A motion stage splits its cooling water to several motors and collects it again. This block does either job; supply and return blocks stand one on the other.

- One inlet for an M10 x 1 fitting, 14 mm in diameter, with a 7 mm stud; one return block takes a 15 mm flow switch there instead
- Four outlets for M6 fittings, 10 mm in diameter, with 4 mm studs, all on one side; in one pair, M6 plugs with 5 mm studs close the outer two of each block
- The pair is held by two M5 threads in the mounting face, 56 mm apart
- Where the pair sits in a junction box, a lid lies 40 mm above the mounting face; M5 cap heads, 5 mm high, must fit under it
- Inhibited water at 20 °C and 3 bar, up to 2.5 l/min
- 160 a year

Two blocks and a 5 mm screw head must fit under 40 mm, so each block is 16 mm thick: 2 x 16 + 5 = 37 mm. That also leaves 2 mm between the inlet fittings of stacked blocks, and 1.5 mm beside the flow switch.

It is milled from 30 x 20 mm aluminium bar to 28 x 16 mm, 72 mm long, then drilled and anodised against the water. The inlet's end is milled too, since the fitting seals on it. A 9 mm gallery enters from one end and stops 9 mm short of the other, so only one end needs a fitting. The inlet thread leaves 3 mm of wall above and below.

The four ports stand 13 mm apart, which leaves 3 mm between fittings. Their row is shifted 3 mm away from the inlet thread. Their threads are 6 mm deep: at 5 mm they would be no deeper than a plug's stud is long, and a plug could jam before its head seals. The gallery begins 7.5 mm in, so there is room. Two 5.5 mm holes run beside the gallery, 5 mm from the back face, so one pair of long screws holds both blocks and never meets water.

CAD program (build123d, mm):

```python
"""Water manifold."""

from build123d import *

PITCH = {3: 0.5, 4: 0.7, 5: 0.8, 6: 1, 8: 1.25, 10: 1.5, 16: 2}
FINE = 1  # pitch of the M10, M12 and M16 fine threads
CLEAR = {3: 3.4, 4: 4.5, 5: 5.5, 6: 6.6, 8: 9, 10: 11}
MANIFOLD_W = 28
MANIFOLD_T = 16
GALLERY_X = 16
PORT_PITCH = 13
WATER_OUTS = 4
WATER_FITTING = (6, 6, 10, 17)
SUNK = (Align.CENTER, Align.CENTER, Align.MAX)
CUT = Mode.SUBTRACT


def on(face, level, points):
    """Places on a face such as "+Z", with z pointing out of it; points give the other two coordinates."""
    k, way = "XYZ".index(face[1]), [0, 0, 0]
    way[k] = 1 if face[0] == "+" else -1
    return [Plane((*p[:k], level, *p[k:]), (0, 1, 0) if k == 0 else (1, 0, 0), way).location for p in points]


def outline(corners):
    """A sketch through corners (x, y), or (x, y, radius) where they are rounded."""
    with BuildSketch() as sketch:
        Polygon(*(c[:2] for c in corners), align=None)
        for x, y, radius in (c for c in corners if len(c) == 3):
            fillet(sketch.vertices().sort_by_distance((x, y, 0))[0], radius)
    return sketch.sketch


def rectangle(x0, x1, y0, y1, r=0):
    return [(x, y, r) if r else (x, y) for x, y in ((x0, y0), (x1, y0), (x1, y1), (x0, y1))]


def prism(plane, corners, depth, mode=Mode.ADD):
    extrude(plane * outline(corners), depth, dir=plane.z_dir, mode=mode)


def block(x0, x1, y0, y1, z0, z1, r=0, mode=Mode.ADD):
    prism(Plane.XY.offset(z0), rectangle(x0, x1, y0, y1, r), z1 - z0, mode)


def drilled(places, d, depth):
    with Locations(*places):
        Cylinder(d / 2, depth, align=SUNK, mode=CUT)


def manifold_length(ports):
    return (ports - 1) * PORT_PITCH + 33


def manifold_screws(ports):
    return [(5, s * (manifold_length(ports) / 2 - 8)) for s in (-1, 1)]


def manifold_ports(ports):
    return on("+X", MANIFOLD_W, [((k - (ports - 1) / 2) * PORT_PITCH + 3, MANIFOLD_T / 2) for k in range(ports)])


def manifold_inlet(ports):
    return on("-Y", -manifold_length(ports) / 2, [(GALLERY_X, MANIFOLD_T / 2)])


ports = WATER_OUTS
m = WATER_FITTING[0]

length = manifold_length(ports)
with BuildPart() as bar:
    block(0, MANIFOLD_W, -length / 2, length / 2, 0, MANIFOLD_T)
    drilled(manifold_inlet(ports), 10, 9)
    drilled(manifold_inlet(ports), 10 - FINE, length - 9)
    drilled(manifold_ports(ports), m, 6)  # a plug's stud is 5 long
    drilled(manifold_ports(ports), m - PITCH[m], MANIFOLD_W - GALLERY_X)
    drilled(on("+Z", MANIFOLD_T, manifold_screws(ports)), CLEAR[5], MANIFOLD_T)

result = bar.part
```
